On top of a driverless forklift sits a sheet-steel box for its radio, and this part is the box's roof and the base of a navigation scanner. In millimetres right of the centreline and back from the nose, the box's rim has corners at (−325, 370), (−108, 370), (325, 556), (325, 760) and (−325, 760). The roof carries a 110 mm square pedestal at (90, 650) with 4 kg on it, M10 aerials at (5, 500) and (275, 605), and an M16 × 1.5 cable gland at (25, 565). A lid of 217 × 390 mm, centred at (−216.5, 565), has M5 screws on 175 × 345 mm; the radio, 90 × 138 mm, goes in under it. The air is cold and damp. Quantity: 90 a year.

The scanner steers the vehicle, so its base mustn't flex, and aerials, gland and lid all need threads. A flat 5 mm plate of S235 answers both. It is stiff enough to weld the pedestal straight onto it, and thick enough to tap M5, M10 and M16 × 1.5 without loose nuts inside the box.

The outline follows the box's rim, with 4 mm corners, and is welded to it.

Under the lid is an opening of 153 × 326 mm with 10 mm corners. The radio passes through it, and a 32 mm border remains all round, which the lid covers and which holds its four screws. Inside the pedestal's foot the plate stays whole. The pedestal has an open 80 mm hole in its top, 25 mm below the scanner's levelling plate, so damp air and drips get into it, and a hole in the plate would let them through into the radio's box. The scanner's cable comes in by the gland, so nothing needs one. So that the pedestal doesn't hold water like a cup, its designer is asked for a drain: a notch 10 mm wide and 5 mm high in the foot of its rear wall, which the weld leaves open.

Outline and opening are laser-cut in one go; the threaded holes are then drilled and tapped.

The part in FreeCAD (millimetres):

```python
"""Head top."""

import FreeCAD as App
import Part
from FreeCAD import Vector

SIDES = (1, -1)
LENGTH = 760
HEAD_PLAN = [(-325, LENGTH), (-325, 370), (-108, 370), (325, 556), (325, LENGTH)]
HEAD_TOP_T = 5
LID_X, LID_Y = (HEAD_PLAN[1][0], HEAD_PLAN[2][0]), (HEAD_PLAN[1][1], LENGTH)
LID_AT = (sum(LID_X) / 2, sum(LID_Y) / 2)
LID_SCREWS = (175, 345)
AERIALS = [(5, 500), (275, 605)]
GLAND_AT = (25, 565)


def grid(size, middle=(0, 0)):
    return [(middle[0] + i * size[0] / 2, middle[1] + j * size[1] / 2) for i in SIDES for j in SIDES]


def span(pair):
    return pair[1] - pair[0]


def round_corners(plate, r):
    """The plate with its upright edges rounded."""
    uprights = [e for e in plate.Edges if abs(e.CenterOfMass.z - HEAD_TOP_T / 2) < 1e-6]
    return plate.makeFillet(r, uprights)


def outline(points):
    """A plate with its corners at these points."""
    corners = [Vector(x, y, 0) for x, y in points]
    return Part.Face(Part.makePolygon(corners + corners[:1])).extrude(Vector(0, 0, HEAD_TOP_T))


def window(u, v, r):
    """A cutter for a rounded rectangle over the spans u and v."""
    return round_corners(Part.makeBox(span(u), span(v), HEAD_TOP_T, Vector(u[0], v[0], 0)), r)


def holes(d, points):
    """Cutters for round holes."""
    return [Part.makeCylinder(d / 2, HEAD_TOP_T + 2, Vector(x, y, -1)) for x, y in points]


part = round_corners(outline(HEAD_PLAN), 4)
part = part.cut(window((LID_X[0] + 32, LID_X[1] - 32), (LID_Y[0] + 32, LID_Y[1] - 32), 10))
# no hole under the pedestal, which is open to the damp air
part = part.cut(holes(5, grid(LID_SCREWS, LID_AT)) + holes(10, AERIALS) + holes(16, [GLAND_AT]))

result = part
Part.show(result)
```
